Background: the arms of a ceiling lamp are stacked on an upright shaft. This part closes the shaft's lower end and keeps them from falling off.

Requirements:
- The shaft is 30 mm across, with a square lower end and an M16 × 1.5 thread 23 mm deep. Leads leave the shaft 35 mm above its end and must stay clear.
- A plastic thrust washer, 30.5 mm bore and 56 mm outside, lies on this part, level with the shaft's end.
- It carries 450 N.
- The washer rubs on it each time an arm swings, up to 310° either way round. It must never work loose.
- It is seen from below and wiped with disinfectant.
- Fitters tighten it from below with hand tools.
- 200 a year are needed.

Strength is no issue: 450 N on the 13.8 mm neck is 3 MPa. The disinfectant decides the material. Blackened S235 would rust: blackening holds off rust only while it is oiled, and wiping takes the oil away. So it is stainless steel 304, turned and threaded in one piece and left bare.

A 54 mm flange, 9 mm thick, supports nearly the full width of the thrust washer. The thread reaches 22 mm into the shaft, inside the 23 mm available and well short of the leads. A 3 mm relief under the thread lets the flange seat squarely on the shaft's end.

Rubbing could unscrew it, so an M4 set screw runs up through the part, 11.5 mm off centre. There it meets the solid ring of the shaft's end face and jams the main thread. A 36 mm boss underneath makes the metal 13 mm deep at that point, enough for a 12 mm set screw. The set screw is stainless too, as it is wiped with the rest. Stainless can seize in stainless, so it goes in with a drop of low-strength threadlocker, which lubricates the thread and then holds it.

Two 4 mm holes in the flange's edge take a pin spanner, so the underside needs no hexagon.

CAD program (FreeCAD, mm):

```python
"""End screw, of stainless steel 304, left bare."""

from math import cos, radians, sin
import FreeCAD as App
import Part
from FreeCAD import Vector

END_D, END_T, END_BOSS_D, END_H = 54, 9, 36, 13
END_THREAD, END_THREAD_L, END_LOCK_R = 16, 22, 11.5


def polar(r, angle, z=0):
    return Vector(r * cos(radians(angle)), r * sin(radians(angle)), z)


def edges_at(shape, z):
    return [e for e in shape.Edges if abs(e.CenterOfMass.z - z) < 1e-6]


neck = END_THREAD - 2.2

# Boss, flange, thread relief and thread
boss = Part.makeCylinder(END_BOSS_D / 2, END_H - END_T, Vector(0, 0, -END_H))
boss = boss.makeChamfer(1.5, edges_at(boss, -END_H))
flange = Part.makeCylinder(END_D / 2, END_T, Vector(0, 0, -END_T))
flange = flange.makeChamfer(1.2, edges_at(flange, -END_T))
flange = flange.makeChamfer(0.5, edges_at(flange, 0))
relief = Part.makeCylinder(neck / 2, 3)
thread = Part.makeCylinder(END_THREAD / 2, END_THREAD_L - 3, Vector(0, 0, 3))
thread = thread.makeChamfer(1, edges_at(thread, END_THREAD_L))
result = boss.multiFuse([flange, relief, thread]).removeSplitter()

# Lock screw hole, through the boss and flange, for a stainless M4 x 12 set screw
lock_hole = Part.makeCylinder(4 / 2, END_H + 2, polar(END_LOCK_R, 90, -END_H))
result = result.cut(lock_hole)

# Blind holes in the rim, 5 deep
for a in (45, 135):
    bottom = polar(END_D / 2 - 5, a, -END_T / 2)
    result = result.cut(Part.makeCylinder(4 / 2, 5 + 2, bottom, polar(1, a)))

Part.show(result)
```
